Required: the rotor shaft of a 5,000 rpm servo motor, 5,000 a year. Stations are from the motor's mounting face, rearward positive.

- Coupling: 9 k6, from −19 to 0; key 3 × 3 × 14, flush with the end; M3 thread in the end for pulling hubs on. The key alone bears 4.5 N m reversing; the full peak needs a clamping hub.
- Front bearing: bore 12, from 6 to 16, fixed both ways.
- Magnets: ten poles in three rows of arcs, inside diameter 21.84, from 25.5 to 101.4, slid on from behind. Their field must close underneath them.
- Rear bearing: bore 10, front face at 114.5, 8 wide.
- Encoder: 1:3 taper, 5.5 at its mouth, at 124, with an M4 thread 6 long beyond the taper.
- Loads: 8.2 N m peak torque; 250 N radial at −9.5; 80 N axial either way.

The shaft must carry torque and also magnetic flux, so one solid piece of C45 serves as both. A separate rotor core would add a joint to align. It is turned from bar, the keyway is milled, and the coupling and bearing seats are ground.

The middle is 21.8 across, which leaves 0.02 a side for glue under the magnets. A 25 mm rim, from 23.5 to 25.5, stops the first row. Behind the core the shaft drops to 13, so the arcs slide on from the rear, and this neck is the shoulder for the rear bearing.

At the front a 16.5 collar backs the bearing, and a circlip groove at 4.9 holds it the other way. Bending at the root of the 9 mm end is 250 × 9.5 / 71.6 = 33 MPa. Peak torque gives about 115 MPa on the 7.2 round left under the keyway, less the M3 hole. C45 bears both. The key does not bear the peak: 8.2 N m at a radius of 4.5 is 1,820 N, or 121 MPa on the 12.5 × 1.2 of its flank in the hub, against 67 MPa at the 4.5 N m it bears reversing. Above that the hub must clamp the shaft.

CAD program (build123d, mm):

```python
"""Shaft. Its thick middle is the magnets' back iron, and the rim their stop."""

from build123d import *

SHIELD_AT = 93
LEAD_IN = 0.5
BREAK = 0.3
M3 = 3
M3_DRILL = 2.5
FRONT_BEARING, FRONT_BEARING_AT = (12, 32, 10), 6  # 6201: bore, outside, width
STACK_AT = 25.5
SHAFT_D = 9
SHAFT_OUT = 19
KEY_W = 3
KEY_L = 14
KEYWAY_DEPTH = 1.8
KEYWAY_W, END_SINK, END_TAPPED, END_DRILLED = KEY_W - 0.03, 4.3, 9, 11
K6 = 0.006
COLLAR_D, NECK_D, SHAFT_END = 16.5, 13, 124
SHAFT_RING_GROOVE = (11.5, 1.1)
TAPER_D, TAPER_L, M4, M4_DRILL, M4_TAPPED, M4_DRILLED = 5.5, 4.5, 4, 3.3, 12.5, 15  # the encoder's 1:3 taper
CORE_D, CORE_RIM_D, CORE_OVER = 21.8, 25, 2
CORE_AT, CORE_L = STACK_AT - CORE_OVER, 80
ROOM_L = 21.5
REAR_BEARING, REAR_BEARING_AT = (10, 26, 8), SHIELD_AT + ROOM_L  # 6000


def half_section(*points):
    """A turned outline as (radius, z), to be revolved about z."""
    with BuildSketch(Plane.XZ) as outline:
        Polygon(*points, align=None)
    return outline.sketch


def blind_hole(d, drill, tapped, drilled):
    """A tapped or reamed hole with its drill's point, from z = 0 down."""
    with BuildPart() as hole:
        revolve(half_section((0, 0), (d / 2, 0), (d / 2, -tapped), (drill / 2, -tapped), (drill / 2, -drilled), (0, -drilled - 0.3 * drill)), Axis.Z)
    return hole.part


def shaft_steps():
    """The shaft's diameters, each with the station at which it ends."""
    front_d, _, front_w = FRONT_BEARING
    return [(SHAFT_D + K6, 0), (front_d + K6, FRONT_BEARING_AT + front_w), (COLLAR_D, CORE_AT), (CORE_RIM_D, STACK_AT), (CORE_D, CORE_AT + CORE_L),
            (NECK_D, REAR_BEARING_AT), (REAR_BEARING[0] + K6, SHAFT_END)]


def keyway_outline(width):
    """Open at the shaft's end, round at the other; on the keyway's floor."""
    with BuildSketch(Plane((SHAFT_D / 2 - KEYWAY_DEPTH, 0, -SHAFT_OUT), x_dir=(0, 0, 1), z_dir=(1, 0, 0))) as outline:
        SlotOverall(2 * KEY_L, width)
        split(bisect_by=Plane.YZ)
    return outline.sketch


(end, _), (front, collar_at), (collar, _), (rim, _), (seat, seat_end), (neck, _), (rear, _) = [(d / 2, z) for d, z in shaft_steps()]
groove, groove_at = SHAFT_RING_GROOVE[0] / 2, FRONT_BEARING_AT - SHAFT_RING_GROOVE[1]
centre_hole, encoder_hole = blind_hole(M3, M3_DRILL, END_TAPPED, END_DRILLED), blind_hole(M4, M4_DRILL, M4_TAPPED, M4_DRILLED)
with BuildPart() as shaft:
    revolve(half_section((0, -SHAFT_OUT), (end - BREAK, -SHAFT_OUT), (end, BREAK - SHAFT_OUT), (end, 0), (front - LEAD_IN, 0), (front, LEAD_IN),
                         (front, groove_at), (groove, groove_at), (groove, FRONT_BEARING_AT), (front, FRONT_BEARING_AT), (front, collar_at),
                         (collar, collar_at), (collar, CORE_AT), (rim - BREAK, CORE_AT), (rim, CORE_AT + BREAK), (rim, STACK_AT), (seat, STACK_AT),
                         (seat, seat_end - BREAK), (seat - BREAK, seat_end), (neck, seat_end), (neck, REAR_BEARING_AT),
                         (rear, REAR_BEARING_AT), (rear, SHAFT_END - LEAD_IN), (rear - LEAD_IN, SHAFT_END), (0, SHAFT_END)), Axis.Z)
    with Locations(Pos(0, 0, -SHAFT_OUT) * Rot(180, 0, 0)):
        add(centre_hole, mode=Mode.SUBTRACT)
        Cone(0, END_SINK / 2, END_SINK / 2, align=(Align.CENTER, Align.CENTER, Align.MAX), mode=Mode.SUBTRACT)
    with Locations((0, 0, SHAFT_END)):
        add(encoder_hole, mode=Mode.SUBTRACT)
        Cone(M4 / 2, TAPER_D / 2, TAPER_L, align=(Align.CENTER, Align.CENTER, Align.MAX), mode=Mode.SUBTRACT)
    extrude(keyway_outline(KEYWAY_W), KEY_W, dir=(1, 0, 0), mode=Mode.SUBTRACT)

result = shaft.part
```
